One ear of our toy robot carries a short upright antenna. Children from three years will fall on it, bend it and pull it, so it must not hurt and must spring back.

The ear sits in the side of the head, whose two halves close round it on a seam through the ear's axis. Measured along that axis from the middle of the head:
- a groove of 22.8 mm diameter from 23.9 to 25.3 mm, whose outer face reaches only 7 mm above and below the axis; beyond that the inside of the skin stands at 26 to 27 mm;
- an opening of 20.2 mm diameter from there outward;
- the head's skin at 28.8 mm, falling away above;
- a supporting wall behind, at 23.6 mm.

A slot 6 mm wide, centred on the seam, runs up from the axis to 11.7 mm above it. Nothing limits the part outside the head. Indoor use; 100,000 a year.

Softness decides the antenna's material: an injection moulded TPE. A hard blade would need its own hinge. The ear's cup is a part of its own, moulded in ABS. The antenna is slipped into it from the rim before both are laid in the head, which costs a second mould and one more step in assembly.

The cup is asked of the designer of the robot's other ear, as a copy of that ear with a slot for the antenna. It is 20 mm across, with a 1.5 mm wall and a domed end 2.4 mm thick. A flange of 22.4 × 1.3 mm lies in the head's groove, so closing the head keeps it in place without screws or glue. The antenna stands on a root 5.8 mm wide that fills the slot at the seam and stops the ear from turning.

The blade is 5.2 mm wide and 1.3 mm thick, with a rounded tip. Its back is 30 mm from the middle of the head, clear of the skin. Some 9.9 mm of it is free: bent through a right angle its radius is 6.3 mm and the strain 0.65 / 6.3 = 10 %, little for a TPE. The gap behind the blade is open toward the head, so the mould's core rises into it and no slide is needed.

A cup of TPE could be pulled out. The flange laps the head by only (22.4 − 20.2) / 2 = 1.1 mm, and not at all across the slot under the antenna. A child's 20 N outward on the blade, 16 mm above the axis, tips the ear on the supporting wall some 8 mm below the axis and puts 20 × 24 / 15 = 32 N on the groove's face 7 mm above it. On some 10 mm of flange that is 6 × 32 × 0.55 / (10 × 1.3²) = 6 MPa, while a soft TPE doubles its length at 2 to 3 MPa: a soft flange would roll out, and the loose ear is small enough to choke on. ABS bears some 40 MPa, so the cup and its flange are of ABS.

The antenna's root comes through a slot in the cup, 6 mm wide at the blade's back and 6.7 mm at the rim. It ends at 31.4 mm, just past the blade's front at 31.3 mm, and is open at the rim, so the cup needs no slide either. Inside the cup the root widens to a foot 11.9 mm wide, 4 mm thick and 5 mm deep, which laps the slot by some 2.6 mm on each side. A pull of 20 N bends each side with 6 × 10 × 1.3 / (5 × 4²) = 1 MPa, so the foot stays in. The slot's end holds the antenna against a pull outward, and the supporting wall keeps the foot from backing out of the cup. The blade itself bears 20 / (5.2 × 1.3) = 3 MPa and stretches, so the TPE is a grade with a tensile strength of at least 6 MPa.

The model, in build123d, is the antenna alone, placed as it lies in the head:

```python
"""Antenna of the ear, in TPE. Its cup is a part of its own."""

import math
from functools import cache
from build123d import *

ARC = "arc"


def polar(at, radius, degrees):
    return (at[0] + radius * math.cos(math.radians(degrees)), at[1] + radius * math.sin(math.radians(degrees)))


def rectangle(x0, y0, x1, y1, radius=0):
    return [(x, y, radius) for x, y in ((x0, y0), (x1, y0), (x1, y1), (x0, y1))]


DRAFT = 1.2
SHUT_OFF = 3.5
EAR_BASE = 24
ANTENNA = [(-2.6, 7.5), (2.6, 7.5), (2.6, 21.5, 2), (-2.6, 21.5, 2)]
ANTENNA_X, ANTENNA_T, ANTENNA_RIBS, ANTENNA_KEY, ANTENNA_ROOT = 30, 1.3, (13.5, 15.7, 17.9), 5.8, 11.6
ANTENNA_FOOT = [polar((0, 0), 8.4, 45), (0, 8.4, ARC), polar((0, 0), 8.4, 135), polar((0, 0), 4.4, 135), (0, 4.4, ARC), polar((0, 0), 4.4, 45)]  # follows the cup's bore


def shifted(points, by, closed=True):
    """The points moved to the right of their way, square to it; corners are mitred."""
    spots, count = [Vector(*p[:2]) for p in points], len(points)

    def way(k, step):
        a, b = spots[k], spots[(k + step) % count]
        ahead = (b - a).normalized()
        if points[k][2:] == (ARC,):
            c = spots[(k - step) % count]
        elif points[(k + step) % count][2:] == (ARC,):
            c = spots[(k + 2 * step) % count]
        else:
            return ahead * step
        tangent = ((b - a) / (b - a).length ** 2 - (c - a) / (c - a).length ** 2).normalized()
        return tangent * step

    out = []
    for k, point in enumerate(points):
        before = way(k, -1 if closed or k else 1)
        after = way(k, 1 if closed or k < count - 1 else -1)
        mitre = (before + after) * (by / (1 + before.dot(after)))
        extra = point[2:]
        if extra and extra != (ARC,) and extra[0]:
            extra = (max(extra[0] + math.copysign(1, before.cross(after).Z) * by, 0.1),)
        out.append((point[0] + mitre.Y, point[1] - mitre.X, *extra))
    return out


def grown(points, by):
    area = sum(a[0] * b[1] - b[0] * a[1] for a, b in zip(points, [*points[1:], points[0]]))
    return shifted(points if area > 0 else points[::-1], by)


def outline(points, z=0.0):
    spots, count, chain = [Vector(*p[:2], z) for p in points], len(points), []
    for k, (point, spot) in enumerate(zip(points, spots)):
        if len(point) == 2 or point[2] in (ARC, 0):
            chain.append((spot, point[2:] == (ARC,)))
            continue
        back, on = (spots[k - 1] - spot).normalized(), (spots[(k + 1) % count] - spot).normalized()
        half = math.acos(back.dot(on)) / 2
        reach, sag = point[2] / math.tan(half), point[2] / math.sin(half) - point[2]
        chain += [(spot + back * reach, False), (spot + (back + on).normalized() * sag, True), (spot + on * reach, False)]
    edges = []
    for k, (spot, midway) in enumerate(chain):
        (following, bent), (last, _) = chain[(k + 1) % len(chain)], chain[(k + 2) % len(chain)]
        if not midway:
            edges.append(Edge.make_three_point_arc(spot, following, last) if bent else Edge.make_line(spot, following))
    return Wire(edges)


def prism(points, z0=-2.0, z1=40.0, draft=DRAFT, true_at=0.0, bevel=0.0):
    """An outline drawn out from z0 to z1. It has its sizes at z = true_at, narrows with Z by the draft, and may end in a bevel."""
    slope = math.tan(math.radians(draft))
    if not draft:
        return Solid.extrude(Face(outline(grown(points, 0), z0)), (0, 0, z1 - z0))
    levels = [(z0, 0), (z1 - bevel, 0), (z1 - 0.3 * bevel, 0.3 * bevel), (z1, bevel)] if bevel else [(z0, 0), (z1, 0)]
    return Solid.make_loft([outline(grown(points, (true_at - z) * slope - less), z) for z, less in levels], ruled=True)


def close_seam(at=0.0):
    """The core's face, on which the rim of the shell is formed."""
    add(Solid.make_box(200, 460, 20, Plane((-100, -140, at - 20))))


@cache
def shell(design):
    skin, room = design()
    with BuildPart() as piece:
        add(skin)
        add(room, mode=Mode.SUBTRACT)
    return piece.part


def antenna():
    """Of soft TPE so that it bends: its blade stands on a root that keys into the head's seam, and a foot holds it in the cup."""
    with BuildPart() as skin:
        add(prism(ANTENNA, ANTENNA_X, ANTENNA_X + ANTENNA_T, true_at=ANTENNA_X))
        add([prism(rectangle(-1.7, z, 1.7, z + 0.9, 0.3), ANTENNA_X + 0.5, ANTENNA_X + ANTENNA_T + 0.3, 0) for z in ANTENNA_RIBS])
        add(prism(rectangle(-ANTENNA_KEY / 2, 7, ANTENNA_KEY / 2, ANTENNA_ROOT), EAR_BASE - 1, ANTENNA_X + 0.5, true_at=EAR_BASE))
        add(prism(ANTENNA_FOOT, EAR_BASE - 1, ANTENNA_X - 1, true_at=EAR_BASE))
    with BuildPart() as room:
        close_seam(EAR_BASE)
        add(prism(rectangle(-5, ANTENNA_ROOT - 0.2, 5, 23), EAR_BASE - 1, ANTENNA_X, SHUT_OFF, ANTENNA_X))
    return skin.part, room.part


result = shell(antenna)
```
